Our aligner's 500 W mercury lamp stands upright, and its upper cap needs a cooler, which is also the terminal for the lead (8.5 A). The aim is to keep the cap under 200 °C in the fan's air stream.

Heights are from the arc. The cap is 13 mm in diameter and ends at 86 mm; an M5 pin goes on to 94 mm. On the pin there must still be room for the lead's ring lug, 0.8 mm thick, and a 2.5 mm nut.

The collector sends its light up past the cap, and only a core round the lamp's axis stays dark. That core narrows upward and is 23 mm across at 90 mm. Anything wider costs exposure light.

The part gets strong ultraviolet and hot air, and moves to the new lamp every 1000 hours, so it must come off by hand tools without straining the glass. 30 a year.

It has to carry heat and current and take a thread, and brass does all three and turns easily. Nickel plating keeps the contact faces from tarnishing in the hot air.

The outside is 22 mm, just inside the 23 mm dark core, so the cooler takes no light from the wafer. As it can't grow wider, it gains surface by fins: three grooves, 2 mm wide and 3 mm deep, leave four fins of 2 mm. The side's area rises from 970 mm² to about 1930 mm². Behind the grooves 1.4 mm of wall remains.

A 13.2 mm bore goes 10 mm down over the cap, with enough play to slip on without force. The top 4 mm is tapped M5 and screws onto the pin until the cap's end seats, so that heat passes from metal to metal.

A cooler that is round all over gives a spanner no hold, and can't come off by hand tools without straining the glass. So this one has two flats, 19 mm across, milled down all four fins. They end 1.5 mm outside the grooves' floors, so the wall stays whole, and take the side's area from 1930 mm² back to about 1790 mm². A spanner turns the cooler by them while soft-jawed pliers hold the cap, of which 14 mm stays free below the cooler, so that the glass takes no torque.

The top lies at 90 mm, so 4 mm of pin is left for lug and nut, which need 3.3 mm. The cap's temperature is still to be measured.

The model, in OpenSCAD:

```openscad
// Lamp cooler. Screwed on the lamp's upper pin; its fins keep the cap and the lead's lug cool.

$fn = 96;

LAMP_CAP_END = 86;
COOLER_TOP = 90;
FLATS = 19;  // across, for a spanner
low = COOLER_TOP - 14;
edge = 0.3;
eps = 0.01;

// A half section of a round along z, from start to end, its ends chamfered by edge.
module turned(start, d, end) {
    r = d / 2;
    polygon([
        [0, start], [r - edge, start], [r, start + edge],
        [r, end - edge], [r - edge, end], [0, end]
    ]);
}

// The half section of a bore.
module bored(start, d, end) {
    translate([-eps, start]) square([d / 2 + eps, end - start]);
}

// The half section of a groove, open to the outside.
module groove(radii, z, width) {
    translate([radii[0], z - width / 2]) square([radii[1] - radii[0] + eps, width]);
}

intersection() {
    rotate_extrude()
        difference() {
            turned(low, 22, COOLER_TOP);
            for (k = [0 : 2])
                groove([8, 11], low + 3 + 4 * k, 2);
            bored(low - eps, 13.2, LAMP_CAP_END);
            bored(LAMP_CAP_END - eps, 5, COOLER_TOP + eps);
        }
    // Leaves the two flats, down all four fins.
    translate([-FLATS / 2, -12, low - 1]) cube([FLATS, 24, 16]);
}
```
